The job is grip on a smooth indoor track for a 930 g race car whose axles run 32.5 mm above the floor. The tyre is glued to a plastic rim 26 mm wide, which offers a seat of 48.8 mm diameter between two lips of 51.5 mm diameter and 1.4 mm width, and it encloses a foam ring of 60 mm outside diameter, 49 mm bore and 18 mm width that supports the tread. Each carries 2.3 N at rest and about 4.5 N in a bend with 3.6 N sideways, and transmits up to 2.8 N of drive; 4,000 are needed a year.

Natural rubber grips well and stretches enough to come off a moulding core, so the tyre is pressed in one piece with its beads.

Tread and sidewalls are 2.3 mm thick. That leaves 60.4 mm inside for the 60 mm foam and 18.6 mm between the beads for its 18 mm width. The foam carries the load, so the rubber can stay thin and follow the floor. Each bead is 2.3 mm wide and reaches down behind the rim's lip to the seat, so side force is held by shape as well as by glue.

The shoulders have a 3.5 mm radius, so that the edge doesn't dig in as the car leans on it. Four ring grooves break up the tread, with 14 slanted grooves on each side and 14 short straight ones from the outer ring groove to the shoulder. They are 0.8 mm wide and 0.6 mm deep, which leaves 1.7 mm of rubber below them.

The model, in build123d:

```python
"""Tyre."""

import math
from build123d import *

SIDES = (-1, 1)  # the two halves of the tread, along z
TYRE_D, TYRE_W, TYRE_WALL, TYRE_SHOULDER = 65, 26, 2.3, 3.5
GROOVE_W, GROOVE_DEPTH = 0.8, 0.6
RING_GROOVES = (1.2, 7.5)  # from the middle of the tread
CROSS_GROOVES, CROSS_GROOVE_ANGLE = 14, 55
RIM_D = 51.5
RIM_SEAT_D = 48.8
RIM_LIP = 1.4
ON_BASE = (Align.CENTER, Align.CENTER, Align.MIN)


def outline(corners, plane=Plane.XY):
    """A polygon of (u, v) or (u, v, corner radius)."""
    points = [c[:2] for c in corners]
    clockwise = sum(a[0] * b[1] - a[1] * b[0] for a, b in zip(points, points[1:] + points[:1])) < 0
    with BuildSketch(plane) as sketch:
        Polygon(*(points[::-1] if clockwise else points), align=None)
        for u, v, radius in (c for c in corners if len(c) == 3):
            fillet(sketch.vertices().sort_by_distance((u, v, 0))[0], radius)
    return sketch.sketch


def section(corners):
    """Half of a round piece, as (radius, z)."""
    return outline(corners, Plane.XZ)


def tyre_section():
    tread, lip, seat = TYRE_D / 2, RIM_D / 2, RIM_SEAT_D / 2
    half = [(tread - TYRE_WALL, TYRE_WALL, 1.5), (lip + 1.2, TYRE_WALL), (lip + 0.4, RIM_LIP + TYRE_WALL), (seat, RIM_LIP + TYRE_WALL), (seat, RIM_LIP),
            (lip, RIM_LIP - 0.3), (lip, 0.4), (lip + 2, 0), (tread, 0, TYRE_SHOULDER)]
    return section(half + [(c[0], TYRE_W - c[1], *c[2:]) for c in half[::-1]])


tread, inner, outer = TYRE_D / 2, *RING_GROOVES
with BuildPart() as grooves:
    for s in SIDES:
        with Locations((0, 0, TYRE_W / 2 + s * (inner + outer) / 2)), PolarLocations(tread, CROSS_GROOVES, start_angle=90 * s / CROSS_GROOVES):
            Box(4, GROOVE_W, (outer - inner) / math.cos(math.radians(CROSS_GROOVE_ANGLE)), rotation=(s * CROSS_GROOVE_ANGLE, 0, 0))
        with Locations(*[(0, 0, TYRE_W / 2 + s * z) for z in RING_GROOVES]):
            Cylinder(tread + 1, GROOVE_W)
        with Locations((0, 0, TYRE_W / 2 + s * (outer + 1.5))), PolarLocations(tread, CROSS_GROOVES, start_angle=90 * s / CROSS_GROOVES):
            Box(4, GROOVE_W, 3)
    Cylinder(tread - GROOVE_DEPTH, TYRE_W, align=ON_BASE, mode=Mode.SUBTRACT)
with BuildPart() as tyre:
    revolve(tyre_section(), Axis.Z)
    add(grooves.part, mode=Mode.SUBTRACT)

result = tyre.part
```
